A capillary is needed to bring the pump's stream, at up to 400 bar, from a union in an instrument's front to its injection valve.

Datum: the mouth of the union's inner port, which faces rearwards. Coordinates are rearwards, left, up, in mm. The valve port's mouth is at (247, -2.6, 31.8). It faces right, 30 degrees below the horizontal. Both ports are 10-32 coned for 1/16 inch (1.6 mm) tube, and the tube bottoms 11.5 mm inside each mouth. The fitting nuts stand 7.5 mm out of the ports and need a spanner. A drip tray's rim lies 13 mm below datum.

Nothing moves, but the line is taken off for service. Water, methanol, ethanol and acetonitrile flow through it. 200 a year.

The fittings fix the outside at 1.6 mm. I choose a 0.3 mm bore in 316 stainless. The wall sees 40 x 0.6625/0.6175 = 43 MPa, and the line, about 308 mm long, holds only 22 µl. Water at 1 ml/min loses about 0.26 bar in it.

The tube leaves the valve straight, with its first corner 20 mm out, so the nut can slide back and a spanner fits. It then drops to 8 mm below datum, still above the tray's rim, and runs forward to a point 60 mm behind the union. From there it goes straight into the port.

That makes three bends, all of 6 mm radius, nearly four tube diameters, so one bending tool makes them without flattening the bore. The long free run gives enough to spring the ends out of their ports.

The model, in OpenSCAD:

```openscad
// Pump line. x runs rearwards, y left, z up, as in the brief,
// but the brief's datum, the mouth of the union's inner port, lies at (23, -60, 44).

$fn = 96;

UNION_Y = -60;
UNION_Z = 44;
UNION_IN = 23;
HP_DEPTH = 11.5;
TUBE_D = 1.6;
TUBE_R = 6;
FINE_BORE = 0.3;
PORT_CIRCLE = 2;
PORT_TILT = 30;
PORT_MOUTH = 14.5;
VALVE_X = 270;
VALVE_Y = -50;
VALVE_Z = 85;
BEND_STEPS = 24;

function unit(v) = v / norm(v);

// Points on the axis of each port, so far out of its mouth
function out_of_valve(distance) = [
    VALVE_X,
    VALVE_Y - (PORT_MOUTH + distance) * cos(PORT_TILT),
    VALVE_Z - PORT_CIRCLE - (PORT_MOUTH + distance) * sin(PORT_TILT)
];
function out_of_union(distance) = [UNION_IN + distance, UNION_Y, UNION_Z];

// Arc of radius r that rounds the corner b between a and c
function bend(a, b, c, r) =
    let (
        u = unit(a - b),
        w = unit(c - b),
        half = acos(u * w) / 2,
        inward = unit(u + w),
        along = unit(w - u),
        centre = b + inward * r / sin(half)
    )
    [for (i = [0 : BEND_STEPS])
        let (t = (90 - half) * (2 * i / BEND_STEPS - 1))
        centre + r * (sin(t) * along - cos(t) * inward)];

function fillet_polyline(p, r) = [
    p[0],
    for (i = [1 : len(p) - 2]) each bend(p[i - 1], p[i], p[i + 1], r),
    p[len(p) - 1]
];

// Carries the section along the path, mitred at every point
function sections(path, section, i = 0) =
    i == len(path) ? [] :
    let (
        last = len(path) - 1,
        d = i == 0 ? unit(path[1] - path[0]) : unit(path[i] - path[i - 1]),
        n = i == 0 || i == last ? d : d + unit(path[i + 1] - path[i]),
        here = [for (q = section) q + d * (((path[i] - q) * n) / (d * n))]
    )
    concat(here, sections(path, here, i + 1));

module tube(path, diameter, bore) {
    n = $fn;
    d = unit(path[1] - path[0]);
    x = unit(cross(d, [0, 0, 1]));
    y = cross(d, x);
    section = [
        for (r = [diameter / 2, bore / 2], i = [0 : n - 1])
            path[0] + r * (cos(360 * i / n) * x + sin(360 * i / n) * y)
    ];
    end = 2 * n * (len(path) - 1);

    polyhedron(
        points = sections(path, section),
        faces = [
            // outside and bore
            for (k = [0 : len(path) - 2], i = [0 : n - 1])
                let (a = 2 * n * k, b = a + 2 * n, j = (i + 1) % n)
                each [
                    [a + i, b + i, b + j, a + j],
                    [a + n + j, b + n + j, b + n + i, a + n + i]
                ],
            // ends
            for (i = [0 : n - 1])
                let (j = (i + 1) % n)
                each [
                    [i, j, n + j, n + i],
                    [end + n + i, end + n + j, end + j, end + i]
                ]
        ],
        convexity = 6
    );
}

pump = [
    out_of_valve(-HP_DEPTH),
    out_of_valve(20),
    [VALVE_X - 15, -82, 36],
    out_of_union(60),
    out_of_union(-HP_DEPTH)
];

tube(fillet_polyline(pump, TUBE_R), TUBE_D, FINE_BORE);
```
